A conduit adapter has to be held to the tail of a plastic connector body, and your part is the link.

Take its rear face as z 0, with z toward the body. The body has an external M48 x 1.5 thread up to z 13.5, where a shoulder 51 mm across stops the part. A ring groove in that thread, with its floor 22.5 mm from the axis, is there for locking. It spans z 8.7 to 9.7 at the floor, and its flanks slope out to z 8.0 and 10.5 at the thread's crest. The part must lock at whatever angle it comes tight.

The adapter's plate lies against the rear face and covers it, out to an octagon 64 mm across flats. Two 3.5 mm thread-forming screws come through it, 29.5 mm from the axis and opposite each other, reaching 12 mm in.

The conduit pulls the adapter away with 667 N. The part is tightened with a wrench at assembly, then lives outdoors and is often wet. We build 10,000 a year.

667 N through two screws is about 333 N each, held by threads formed in this part. I choose PA6-GF30, injection moulded with an unscrewing core for the M48 thread.

The outside is an octagon, 64 mm across flats to match the adapter's plate and suit a wrench, and 15 mm long. That gives the screws their full 12 mm. The front has a recess 1.5 mm deep that slips over the body's shoulder, so the part seats at z 13.5 and hides the joint.

A solid ring this thick would sink and warp. I core it from the rear, where the plate covers the pockets, leaving 3 mm walls round the thread and outside. Spokes 9 mm wide remain where screws go.

For locking, two radial holes at z 9, a quarter turn from the adapter's screws, take 2.9 mm screws. Their points enter the ring groove at any angle and wedge the nut against its shoulder.

CAD program (CadQuery, mm):

```python
"""Gland nut."""

import math
import cadquery as cq

WALL = 3
EDGE = 0.8
DRAFT, LEAST_DRAFT = 1, 0.5  # the least goes where a fit allows no more
NECK_R = 25.5
GLAND_D = 48
BODY_WALL = 3.5
NUT_L = 15
NUT_FLATS = 64
NUT_R = 34
NUT_RECESS = 1.5
NUT_WALL, NUT_SPOKE = 3, 9
LOCK_Z = 9
FIX_R = 29.5
SCREW_D = 3.5
LOCK_D = 2.9
LOCK_L = 9.5
PILOT = 0.4
LOCK_DEPTH = 1.5
LOCK_SEAT = GLAND_D / 2 - LOCK_DEPTH + LOCK_L

# the ring inside the wall, parted by a spoke at each corner of the octagon
pocket_outline = (
    cq.Sketch()
    .regularPolygon((NUT_FLATS / 2 - NUT_WALL) / math.cos(math.pi / 8), 8)
    .circle(GLAND_D / 2 + NUT_WALL, mode="s")
    .rect(2 * NUT_R, NUT_SPOKE, 0, mode="s")
    .rect(2 * NUT_R, NUT_SPOKE, 90, mode="s")
    .rect(2 * NUT_R, NUT_WALL, 45, mode="s")
    .rect(2 * NUT_R, NUT_WALL, 135, mode="s")
    .vertices()
    .fillet(EDGE)
)
pockets = cq.Workplane("XY").placeSketch(pocket_outline).extrude(NUT_L - BODY_WALL, taper=DRAFT)

blind_holes = (
    cq.Workplane("XY")
    .pushPoints([(0, FIX_R), (0, -FIX_R)])
    .circle(2)
    .extrude(LOCK_Z - 4.5, taper=DRAFT)
)
screw_pilots = (
    cq.Workplane("XY")
    .pushPoints([(FIX_R, 0), (-FIX_R, 0)])
    .circle(PILOT * SCREW_D + 0.1)
    .extrude(NUT_L, taper=LEAST_DRAFT)
)

# lock screws run radially inward
lock_pilot = (
    cq.Workplane("XZ", origin=(0, LOCK_SEAT, LOCK_Z))
    .circle(PILOT * LOCK_D + 0.1)
    .extrude(LOCK_L, taper=LEAST_DRAFT)
)
lock_head = (
    cq.Workplane("XZ", origin=(0, LOCK_SEAT + WALL, LOCK_Z))
    .circle(LOCK_D)
    .extrude(WALL, taper=DRAFT)
)

# the round's seam is turned onto a flat, clear of the corners
corner_round = (
    cq.Workplane("XY")
    .circle(NUT_R)
    .extrude(NUT_L, taper=DRAFT)
    .rotate((0, 0, 0), (0, 0, 1), 22.5)
)

nut = (
    cq.Workplane("XY")
    .polygon(8, NUT_FLATS / math.cos(math.pi / 8))
    .extrude(NUT_L, taper=DRAFT)
    .intersect(corner_round)
    .faces(">Z")
    .edges()
    .chamfer(1)
    .cut(pockets)
    .cut(blind_holes)
    .cut(screw_pilots)
    .faces(">Z")
    .workplane(origin=(0, 0, NUT_L))
    .cboreHole(GLAND_D, 2 * (NECK_R + 0.7), NUT_RECESS)
    .cut(lock_pilot)
    .cut(lock_pilot.mirror("XZ"))
    .cut(lock_head)
    .cut(lock_head.mirror("XZ"))
)

result = nut
```
